- Hatch over the electronics of a field robot; it also carries everything mounted on top.
- Datum: the hatch's middle, x right, y forward.
- Below it: a lid with an opening 744 × 274, ringed by foam 6.4 thick. The lid's flat area is 820 × 420 with cut corners and a rear notch down to y -187.9.
- Ten M5 threads, their faces 4.5 above the lid: (±290, ±167), (±110, ±167), (-394, 0), (394, 20).
- Two antenna masts, M8, at (±360, 0), with M12 cable glands at (±322, 0).
- Stop buttons, 22.3 holes, at (±348, -122), hit by a palm.
- M16 fittings at (-192, 0) and (190, 0); an M12 button at (-231, 0).
- Isolator at (-56, 50): 35 hole, M4 screws 52 apart along y.
- Camera post at (0, 72): M4 screws 42 × 50, leads through the middle.
- Rain, sun. 10 a year.

What matters here is a flat, stiff sheet with many accurate holes, so it is laser-cut from 3 mm 6061-T6 and not folded at all. At 3 mm it is eight times as stiff as a 1.5 mm sheet, for the palm on a stop button and for the foam's push between screws up to 220 mm apart.

The outline, 812 × 412 mm, follows the lid's flat area with its cut corners and rear notch and stays inside it all round. Corners have a 6 mm radius.

All fittings lie over the 744 × 274 opening, so their nuts and plugs hang free inside the seal. The ten 5.5 mm screw holes lie outside it and can't leak inward. The hole at (394, 20) has no twin, so the plate fits one way only and the leads keep their sides. A 50 × 24 mm slot passes the post's leads. The cut edges are broken by 0.25 mm before powder coating.

The model, in CadQuery:

```python
"""Top plate."""

import math
import cadquery as cq

BODY_W, BODY_L, BODY_CORNER = 960, 560, 120
RECESS_W, RECESS_DEPTH = 610, 95
EDGE_BREAK = 0.25  # the cut edges are brushed in the flat
TOP_T = 3
TOP_INSET = 74
TOP_SCREWS = [(x, y) for x in (-290, -110, 110, 290) for y in (-167, 167)] + [(-394, 0), (394, 20)]  # the last lets the plate fit one way only
ANTENNA_X = 360
COAX_X = 322
STOP_AT = (348, -122)
STOP_HOLE = 22.3
POST_Y = 72
POST_SCREWS = (42, 50)
POST_LEADS = (50, 24)
ISOLATOR_AT, ISOLATOR_HOLE, ISOLATOR_SCREWS = (-56, 50), 35, 52
CHARGE_AT, START_AT, VENT_AT = (-192, 0), (-231, 0), (190, 0)
CLEAR = {3: 3.4, 4: 4.5, 5: 5.5, 6: 6.6, 8: 9, 10: 11}
PANEL_HOLE = {12: 12.3, 16: 16.3, 25: 25.3}


def grid(width, length):
    """The four corners of a hole pattern."""
    return [(a * width / 2, b * length / 2) for a in (-1, 1) for b in (-1, 1)]


def plan(out=0):
    """The body's outline, clockwise from the recess's left lip. out moves the eight sides outward."""
    w, l, c = BODY_W / 2 + out, BODY_L / 2 + out, BODY_CORNER + out * (2 - math.sqrt(2))
    floor, flank = RECESS_DEPTH - BODY_L / 2, (RECESS_W - BODY_L) / 2
    right = [(w - c, l), (w, l - c), (w, c - l), (w - c, -l), (flank + l, -l)]
    return [(-x, y) for x, y in right[::-1]] + right + [(flank - floor, floor), (floor - flank, floor)]


def both_sides(x, y):
    return [(x, y), (-x, y)]


ISOLATOR_HOLES = [(ISOLATOR_AT[0], ISOLATOR_AT[1] + way * ISOLATOR_SCREWS / 2) for way in (1, -1)]
POST_HOLES = [(x, POST_Y + y) for x, y in grid(*POST_SCREWS)]

# The outline and the slot are chamfered on both faces. The round holes lie under heads, nuts or fittings.
blank = (
    cq.Workplane("XY")
    .polyline(plan(-TOP_INSET))
    .close()
    .extrude(TOP_T)
    .edges("|Z")
    .fillet(6)
    .pushPoints([(0, POST_Y)])
    .slot2D(*POST_LEADS, angle=90)
    .cutBlind(TOP_T)
    .faces("|Z")
    .edges()
    .chamfer(EDGE_BREAK)
)

result = (
    blank.faces(">Z")
    .workplane(origin=(0, 0, TOP_T))
    .pushPoints(TOP_SCREWS)
    .hole(CLEAR[5])
    .pushPoints(both_sides(ANTENNA_X, 0))
    .hole(CLEAR[8])
    .pushPoints(both_sides(COAX_X, 0))
    .hole(PANEL_HOLE[12])
    .pushPoints(both_sides(*STOP_AT))
    .hole(STOP_HOLE)
    .pushPoints([CHARGE_AT, VENT_AT])
    .hole(PANEL_HOLE[16])
    .pushPoints([START_AT])
    .hole(PANEL_HOLE[12])
    .pushPoints([ISOLATOR_AT])
    .hole(ISOLATOR_HOLE)
    .pushPoints(ISOLATOR_HOLES + POST_HOLES)
    .hole(CLEAR[4])
)
```
